Keep hose spray out of the control box on a street-watering truck.

Datum: centre of the box's rim.

- Box: cast and painted, rim 101.9 × 85.9 mm outside and 3 mm wide, with a screw boss in each corner, 11.2 mm across at the rim
- On each boss a collar, 6.6 mm across and 2 mm high, at x ±45, y ±37; the lid comes down on these four
- Lid: flat sheet, 103 × 87 mm, corner radius 6.5, held by a screw through each collar
- Leads and a socket's nut hang from the lid into the middle of the box, which must stay open
- The lid is opened for service and closed again
- Up to 45 °C outside, rain and road salt
- 1,200 a year

Only four screws press a thin lid on a cast rim, so the seal must be soft and fill uneven gaps. Closed-cell EPDM sponge does that and soaks up no water. A sheet 3 mm thick is squeezed to the collars' 2 mm, a third, however hard the screws are turned.

The outline is the lid's, 103 × 87 mm. The window is 94 × 78 mm, so the foam covers the whole rim and reaches about 1 mm inside it. A window with square corners would cut into the screw holes. I cut its corners off at 45°, 13.5 mm each way, which leaves 3.3 mm of foam inside each hole and 3.1 mm outside. Of these, 2.2 mm and 2.5 mm lie on the boss and the rim and are squeezed. Water that creeps down a screw is thus kept out as well.

The holes are 6.8 mm, a loose fit on the collars, which also hold the gasket in place while the lid goes on. Outline, window and holes are die-cut from flat sheet.

The part in build123d (millimetres):

```python
"""Box gasket."""

from build123d import *

BOX_L = 100
BOX_W = 84
BOX_R = 5
BOX_SCREWS = [(x * (BOX_L / 2 - BOX_R), y * (BOX_W / 2 - BOX_R)) for x in (-1, 1) for y in (-1, 1)]
GASKET_T = 3
COLLAR_R = 3.3
LID_LAP = 1.5


def rounded(corners):
    """A sketch through corners (u, v) or (u, v, radius)."""
    with BuildSketch() as sketch:
        Polygon(*[corner[:2] for corner in corners], align=None)
        for u, v, radius in (corner for corner in corners if len(corner) > 2 and corner[2]):
            fillet(sketch.vertices().sort_by_distance((u, v, 0))[0], radius)
    return sketch.sketch


def box_outline(inset):
    return rounded([(x * (BOX_L / 2 - inset), y * (BOX_W / 2 - inset), BOX_R - min(inset, 2)) for x, y in ((-1, -1), (1, -1), (1, 1), (-1, 1))])


GASKET_HOLE, GASKET_RIM, GASKET_CORNER = 2 * COLLAR_R + 0.2, 3, 13.5
GASKET_WINDOW = [(sx * (BOX_L / 2 - GASKET_RIM - u), sy * (BOX_W / 2 - GASKET_RIM - v)) for sx, sy in ((1, 1), (-1, 1), (-1, -1), (1, -1)) for u, v in [(0, GASKET_CORNER), (GASKET_CORNER, 0)][:: sx * sy]]

with BuildPart() as gasket:
    with BuildSketch():
        add(box_outline(-LID_LAP))
        Polygon(*GASKET_WINDOW, align=None, mode=Mode.SUBTRACT)
        with Locations(BOX_SCREWS):
            Circle(GASKET_HOLE / 2, mode=Mode.SUBTRACT)
    extrude(amount=GASKET_T)

result = gasket.part
```
